Base plate of an indoor delivery robot, 200 a year; damp floors. Datum: plate centre, −y forward, mm.

- Load: 1,060 N between supports at y −95 and 225.
- Rear casters: M6, 66×52 about (±147,205).
- Shaft stands: M6 from below, (±125.7,−95±12). Buffer studs: M6, (±147,−95±40).
- Deck standoffs: M6 from below, (±98,125), (±85,−185).
- Bumper posts underneath: M6, (±206.4,±240.4). Bumper brackets: M5, (±76,±234).
- Battery: M5 (±63,248), M4 (±100,60±11).
- Computer: M4 (−156±35,166±81). Driver: M4 (±70,−38±38).
- Board spacers: M3 (172±50,161), (172±50,161±75), (±40,−148±25).
- Cable grommets: 14 mm (68,−140), (99,158); 30 mm (±97,−48).
- Passing through: 130 mm wheels, x 164 to 221, axle 19 below the plate; wheel carriers 24×44 at (±147,0); front caster plates 84×70 at (±147,−205). All swing 4 degrees.
- Room: 472×556, corners 56.

One flat plate can hold every one of these positions, so I cut it by laser from 6 mm S235 and powder coat it. The laser leaves the cut edges sharp, and a hand meets them under the base, so my drawing calls for all of them to be broken by 0.3 mm before coating. This also helps the powder to cover them, which damp floors ask for. The break is a note, and isn't modelled. Six millimetres gives an M6 thread one diameter of grip, so casters and buffers need no nuts.

The outline is 471 × 520 mm. Side notches clear the wheels by 4 mm inboard and the wheel carriers by 4 mm. Windows of 90 × 82 mm let the front caster plates swing at the plate's own level, with 3 mm at each side and 6 mm at each end.

With the whole load midway, at y 65, the moment is 1,060 × 320 / 4 = 85 N m. There, 320 mm between the wheel notches less the 130 mm battery window leaves 190 mm. On 190 × 6² / 6 = 1,140 mm³ that gives about 75 MPa, well under the 235 MPa yield.

Two windows, under the battery and the driver, take out 1.2 kg. The bumper posts' screws are countersunk in the top face.

The model, in FreeCAD:

```python
"""Chassis plate."""

from math import cos, radians
import FreeCAD as App
import Part
from FreeCAD import Vector

BASE_W, BASE_D, BASE_R = 480, 564, 60
SHELL_T = 4
CHASSIS_W = BASE_W - 2 * SHELL_T - 1
CHASSIS_D = 520
CHASSIS_R = 40
CHASSIS_T = 6
# Edge break 0.3 on all cut edges, before coating: a hand meets them under the base; not drawn
STANDOFFS = [(s * x, y) for x, y in ((98, 125), (85, -185)) for s in (1, -1)]
CASTER_X = 147
CASTER_Y = 205
CASTER_HOLE = (33, 26)
BATTERY_Y = 125
BATTERY_WINDOW = (130, 140)
TRAY_SCREW = (63, 123)
CLAMP_Y = 60
CLAMP_SCREW = (100, 11)
COMPUTER_X = -156
COMPUTER_Y = 166
COMPUTER_SCREW = (81, 35)
DRIVER_Y = -38
DRIVER_SCREW = (70, 38)
DRIVER_WINDOW = (100, 70)
PCB_EDGE = 5
POWER_BOARD, POWER_BOARD_AT, BRAKE_BOARD, BRAKE_BOARD_AT = (160, 110), (172, 161), (90, 60), (0, -148)
GROMMET_HOLE, CHASSIS_GROMMETS = 14, [(68, -140), (99, 158)]
MOTOR_GROMMET_HOLE, MOTOR_GROMMETS = 30, [(97, -48), (-97, -48)]
CARRIER_GAP = 0.5
RIB_W = 15
BUMPER_TRAVEL = 8
GUIDE_Y = 234
GUIDE_SCREW_X = 76
BUMPER_POST_D = 16
POST_OFFSET = (BASE_R + CARRIER_GAP - RIB_W - BUMPER_POST_D / 2 - 0.1) * cos(radians(45))
ROCKER_X = CASTER_X
ROCKER_Y = -95
ROCKER_T = 24
BUFFER_ARM = 40
BUSH_FLANGE_T = 1
ROCKER_PLAY = 0.3
ROCKER_REACH = ROCKER_T / 2 + BUSH_FLANGE_T + ROCKER_PLAY
STAND_T = 16
STAND_SCREW = 12
STAND_X = ROCKER_X - ROCKER_REACH - STAND_T / 2
WHEEL_NOTCH, LEG_NOTCH, SHOE_WINDOW = (160, 150), (131, 62), (90, 82)
CLEAR = {3: 3.4, 4: 4.5, 5: 5.5, 6: 6.6, 8: 9}  # ISO 273 clearance holes
SUNK = 2.24  # ISO 10642 head, in screw diameters


def four(x, y, about=(0, 0)):
    return [(about[0] + i * x, about[1] + j * y) for j in (-1, 1) for i in (1, -1)]


def corners(size, about=(0, 0)):
    """The screw holes of a circuit board."""
    return four(size[0] / 2 - PCB_EDGE, size[1] / 2 - PCB_EDGE, about)


CASTERS = four(CASTER_X, CASTER_Y)
CASTER_HOLES = [p for c in CASTERS for p in four(*CASTER_HOLE, c)]
REAR_CASTER_HOLES = [(x, y) for x, y in CASTER_HOLES if y > 0]
STAND_HOLES = four(STAND_X, STAND_SCREW, (0, ROCKER_Y))
BUFFERS = four(ROCKER_X, BUFFER_ARM, (0, ROCKER_Y))
BUMPER_POSTS = four(BASE_W / 2 - BASE_R + POST_OFFSET, BASE_D / 2 - BASE_R - BUMPER_TRAVEL + POST_OFFSET)
GUIDE_HOLES, CLAMP_HOLES = four(GUIDE_SCREW_X, GUIDE_Y), four(*CLAMP_SCREW, (0, CLAMP_Y))
TRAY_HOLES = [(s * TRAY_SCREW[0], BATTERY_Y + TRAY_SCREW[1]) for s in (1, -1)]
COMPUTER_HOLES, DRIVER_HOLES = four(*COMPUTER_SCREW[::-1], (COMPUTER_X, COMPUTER_Y)), four(*DRIVER_SCREW, (0, DRIVER_Y))
POWER_HOLES = corners(POWER_BOARD) + [(0, s * (POWER_BOARD[1] / 2 - PCB_EDGE)) for s in (1, -1)]
SPACER_HOLES = [(POWER_BOARD_AT[0] + y, POWER_BOARD_AT[1] - x) for x, y in POWER_HOLES] + corners(BRAKE_BOARD, BRAKE_BOARD_AT)


def rounded_box(width, length, radius, about=(0, 0)):
    """A block as thick as the plate, with rounded upright edges."""
    box = Part.makeBox(width, length, CHASSIS_T, Vector(about[0] - width / 2, about[1] - length / 2, 0))
    return box.makeFillet(radius, [e for e in box.Edges if e.BoundBox.ZLength > CHASSIS_T / 2])


def circles(*patterns):
    """Round holes; each pattern is a diameter and its centres."""
    return [Part.makeCylinder(d / 2, CHASSIS_T, Vector(x, y, 0)) for d, centres in patterns for x, y in centres]


plate = rounded_box(CHASSIS_W, CHASSIS_D, CHASSIS_R)
for x, length in (WHEEL_NOTCH, LEG_NOTCH):
    for side in (CHASSIS_W / 2, -CHASSIS_W / 2):
        plate = plate.cut(rounded_box(CHASSIS_W - 2 * x, length, 5, (side, 0)))
for size, centres in ((SHOE_WINDOW, CASTERS[:2]), (BATTERY_WINDOW, [(0, BATTERY_Y)]), (DRIVER_WINDOW, [(0, DRIVER_Y)])):
    for centre in centres:
        plate = plate.cut(rounded_box(*size, 8, centre))
plate = plate.cut(circles(
    (6, REAR_CASTER_HOLES + BUFFERS), (5, TRAY_HOLES + GUIDE_HOLES), (4, CLAMP_HOLES + COMPUTER_HOLES + DRIVER_HOLES), (3, SPACER_HOLES),
    (CLEAR[6], STANDOFFS + STAND_HOLES + BUMPER_POSTS), (GROMMET_HOLE, CHASSIS_GROMMETS), (MOTOR_GROMMET_HOLE, MOTOR_GROMMETS)))

hole_r, sink_r = CLEAR[6] / 2, 6 * SUNK / 2
sink_depth = sink_r - hole_r  # 90 degree countersink
for x, y in BUMPER_POSTS:
    plate = plate.cut(Part.makeCone(hole_r, sink_r, sink_depth, Vector(x, y, CHASSIS_T - sink_depth)))

result = plate
Part.show(result)
```
